A 5 kg battery slides into a cleaning robot from the rear and plugs onto sprung contacts. When the machine bumps over a door sill, the pack must not hop by more than 1 mm. Two pieces under the deck, one on each side, keep it down. Design that piece.

- The pack's top is flat and lies at z 271 mm, and the deck's underside at z 280.
- The pack is 160 mm wide and, when home, lies from y 10 to 218 (y points rearward).
- The deck is 1.9 mm thick. On each side it has two 4.5 mm holes, at x 62 and y 24 and 196.
- In its middle the deck has an opening 150 mm square with 20 mm corner radii, from x −75 to 75 and y 37 to 187.
- Reckon with 3 g upward, 147 N for the pair.

The pack goes in and out every shift, and its plastic case shouldn't be scored. Quantity: 6,000 a year.

The pack rubs along this piece every day, so it is acetal, which slides well and is kind to the case. A plain bar does the job: strip of 12 × 8.5 mm, sawn to length. It needs no mould.

At 8.5 mm high it leaves 0.5 mm over the pack, half of the permitted hop. The deck backs the rail only at its two ends; between them the rail bridges the opening. The pack is far stiffer than the bar and reaches past both edges of the opening, so it can't bow the middle up. When the pack jumps, it presses the rail's ends against the deck, so the screws carry none of the 147 N.

The rear end is sawn at 45°, with the long side against the deck. A pack that comes in slightly high is led down under the rail. Two M4 threads, at y 24 and 196, are tapped right through the bar, and the screws come from above the deck.

The model, in CadQuery:

```python
"""Battery rail. Keeps the pack down in its tray; the mitred end leads it in.

Here z 0 is the deck's underside (z 280 in the brief) and x 0 the rail's middle (x 62 on each side); y is as in the brief.
"""

import math
import cadquery as cq

PACK_RAIL, RAIL_Y, RAIL_LEAD = (12, 8.5), (14, 208), 45  # the rails lie 0.5 over the pack
RAIL_SCREWS = [(0, 24), (0, 196)]

(wide, high), (front, rear) = PACK_RAIL, RAIL_Y
lead = high / 2 * math.tan(math.radians(RAIL_LEAD))

result = (
    cq.Workplane("YZ")
    .polyline([(front, 0), (front, -high), (rear - lead, -high), (rear + lead, 0)])
    .close()
    .extrude(wide / 2, both=True)
    .faces(">Z")
    .workplane(origin=(0, 0, 0))
    .pushPoints(RAIL_SCREWS)
    .hole(4)
)
```
